The drone's centre frame is two flat decks, each 2 mm thick, with 54 mm between their inner faces. When the arms lift, the upper deck is squeezed in its own plane by about 4 kN from each arm and wants to buckle. We need a piece that ties the decks together and keeps their distance at twelve points.

At each point both decks have a 4.5 mm hole on a common axis, square to the decks. Take 2% of the squeeze, about 80 N, as push or pull along the piece. Leads pass as close as 10 mm to some of the axes. It must be possible to take the upper deck off again for repairs. The air carries ash and some damp. We need 480 a year.

The load is small; what counts is an exact length and a thread that survives repairs. A round pillar turned from 8 mm aluminium bar gives both, and stays well inside the 10 mm left by the leads.

Its length is the full 54 mm, so the faced ends set the distance between the decks. Each end is tapped M4, which suits the 4.5 mm holes and lets either deck come off by itself. The thread is 10 mm deep, with the core drilled 4 mm further to leave room for the tap.

At the threaded section 8 mm outside and 4 mm inside leave 37.7 mm², so 80 N makes about 2 MPa. The diameter is there for the 2 mm wall round the thread and for a seat on the deck. A 0.5 mm chamfer takes the burr off both ends.

The part in FreeCAD (millimetres):

```python
"""Deck spacer."""

import FreeCAD as App
import Part
from FreeCAD import Vector

LEAD_IN = 0.5
DECK_GAP = 54
SPACER_D = 8
Z = Vector(0, 0, 1)


def rod(at, way, length, d):
    return Part.makeCylinder(d / 2, length, at, way)


def thread_depth(m):
    return 2.5 * m


def pillar(d, length, m):
    """A round spacer, tapped at both ends."""
    part = rod(Vector(0, 0, 0), Z, length, d)
    rims = [e for e in part.Edges if isinstance(e.Curve, Part.Circle)]
    part = part.makeChamfer(LEAD_IN, rims)
    for z, way in ((0, Z), (length, Vector(0, 0, -1))):
        at = Vector(0, 0, z)
        part = part.cut(rod(at, way, thread_depth(m), m))
        part = part.cut(rod(at, way, thread_depth(m) + m, TAP_DRILL[m]))
    return part


TAP_DRILL = {3: 2.5, 4: 3.3, 5: 4.2}


result = pillar(SPACER_D, DECK_GAP, 4)
Part.show(result)
```
